- Drives three plungers of a 248 bar water pump, 16 mm stroke, evenly spaced in time, at 1,763 rpm in oil.
- Datum: the middle plunger's axis; the others lie 33 mm either side.
- Rods: split big ends, bore 26 mm, 15.5 mm wide. Each pushes with up to 5.0 kN, two at once.
- Ball bearing 25 × 62 × 17 from −71.5 to −54.5 mm, kept on by a circlip.
- Needle bearing without inner ring, running on 40 mm, from 49.5 to 69.5 mm.
- Shaft seal for 30 mm, from 76.5 to 83.5 mm.
- Gear wheel, bore 25 mm, from 92 to 116 mm, with an 8 mm key and an end bolt through a 36 mm clamp ring, 4 mm thick; 44 N m.
- The shaft goes in endways through the ball bearing's 62 mm bore and the 54 mm shoulder behind it, after the rods.
- 3,000 a year.

It must pass endways through a 62 mm bore and its 54 mm shoulder, and the rods are split, so a one-piece shaft works. I turn it from 16MnCr5 bar, case-harden it and grind the journals. The needles run directly on the shaft and need that hard surface.

The throws are cut into a plain 44 mm cylinder. A 26 mm pin set 8 mm off centre reaches 21 mm out, so 44 mm just contains it, and no forging is needed. The three pins stand 120 degrees apart. Each gap is 20 mm wide with 2 mm fillets, which leaves 16 mm of straight pin for the rod.

With two plungers delivering, the middle pin sees about 225 N m, or 131 MPa in bending.

Diameters step down toward the gear, 40, 30 and 25 mm, so that seal and wheel slide on. The shaft ends 0.5 mm inside the wheel, so the M8 end bolt clamps the wheel against its shoulder.

The model, in OpenSCAD:

```openscad
// Crankshaft.

$fn = 96;
eps = 0.01;

STROKE = 16;
PITCH = 33;
THROWS = [[-PITCH, 60], [0, 180], [PITCH, 300]];
CRANKPIN = 26;
CRANKPIN_W = 20;
PIN_FILLET = 2;
WEB = 44;
JOURNAL = 25;
NEEDLE_JOURNAL = 40;
SEAL_JOURNAL = 30;
BEARING_W = 17;
BEARING_X = -71.5;
NEEDLE_X = 49.5;
GEAR_X = 92;
GEAR_W = 24;

KEY_W = 8;
KEY_SUNK = 4;
TIGHT = 0.012;
CRANK_END = GEAR_X + GEAR_W - 0.5;
WEB_END = NEEDLE_X - 0.5;
NEEDLE_END = NEEDLE_X + 20;
GROOVE_D = 23.9;
GROOVE_W = 1.3;

// the outside as [diameter, z] with z rising
CRANK = [
    [JOURNAL - 1.5, BEARING_X - 4.5],
    [JOURNAL + TIGHT, BEARING_X - 3.75],
    [JOURNAL + TIGHT, BEARING_X - GROOVE_W],
    [GROOVE_D, BEARING_X - GROOVE_W],
    [GROOVE_D, BEARING_X],
    [JOURNAL + TIGHT, BEARING_X],
    [JOURNAL + TIGHT, BEARING_X + BEARING_W],
    [33, BEARING_X + BEARING_W],
    [33, -WEB_END],
    [WEB, -WEB_END],
    [WEB, WEB_END],
    [NEEDLE_JOURNAL, WEB_END],
    [NEEDLE_JOURNAL, NEEDLE_END],
    [NEEDLE_JOURNAL - 2, NEEDLE_END + 1],
    [SEAL_JOURNAL, NEEDLE_END + 1],
    [SEAL_JOURNAL, GEAR_X - 2],
    [SEAL_JOURNAL - 1, GEAR_X],
    [JOURNAL, GEAR_X],
    [JOURNAL, CRANK_END - 0.5],
    [JOURNAL - 1, CRANK_END],
];
BOLT_D = 8;
BOLT_DEPTH = 18;
BOLT_PITCH = 1.25;
PILOT_D = round((BOLT_D - BOLT_PITCH + 0.01) * 10) / 10;
PILOT_DEPTH = BOLT_DEPTH + 2 * BOLT_PITCH;
CRANK_KEY_X = GEAR_X + GEAR_W / 2 - 0.5;
CRANK_KEY_L = 20;

function throw(angle) = STROKE / 2 * [cos(angle), sin(angle)];

module crank_body() {
    rotate_extrude()
        polygon(concat(
            [[0, CRANK[0][1]]],
            [for (p = CRANK) [p[0] / 2, p[1]]],
            [[0, CRANK_END]]
        ));
}

// crankpins, with the space for the rods around them
module pin_space() {
    pin_r = (CRANKPIN - 0.05) / 2;
    rotate_extrude()
        hull() {
            for (s = [-1, 1])
                translate([pin_r + PIN_FILLET, s * (CRANKPIN_W / 2 - PIN_FILLET)])
                    circle(r = PIN_FILLET, $fn = 32);
            translate([pin_r + PIN_FILLET, -CRANKPIN_W / 2])
                square([WEB - PIN_FILLET, CRANKPIN_W]);
        }
}

module keyway() {
    translate([JOURNAL / 2 - KEY_SUNK, 0, CRANK_KEY_X])
        rotate([0, 90, 0])
            linear_extrude(height = KEY_SUNK + eps)
                hull()
                    for (s = [-1, 1])
                        translate([s * (CRANK_KEY_L - KEY_W) / 2, 0])
                            circle(d = KEY_W);
}

// tapped hole for the crank bolt
module bolt_hole() {
    translate([0, 0, CRANK_END])
        rotate_extrude()
            polygon([
                [0, eps],
                [BOLT_D / 2, eps],
                [BOLT_D / 2, -BOLT_DEPTH],
                [PILOT_D / 2, -BOLT_DEPTH],
                [PILOT_D / 2, -PILOT_DEPTH],
                [0, -PILOT_DEPTH - PILOT_D / 2 * tan(20)],
            ]);
}

module crank() {
    difference() {
        crank_body();
        for (t = THROWS)
            translate([throw(t[1])[0], throw(t[1])[1], t[0]])
                pin_space();
        keyway();
        bolt_hole();
    }
}

crank();
```
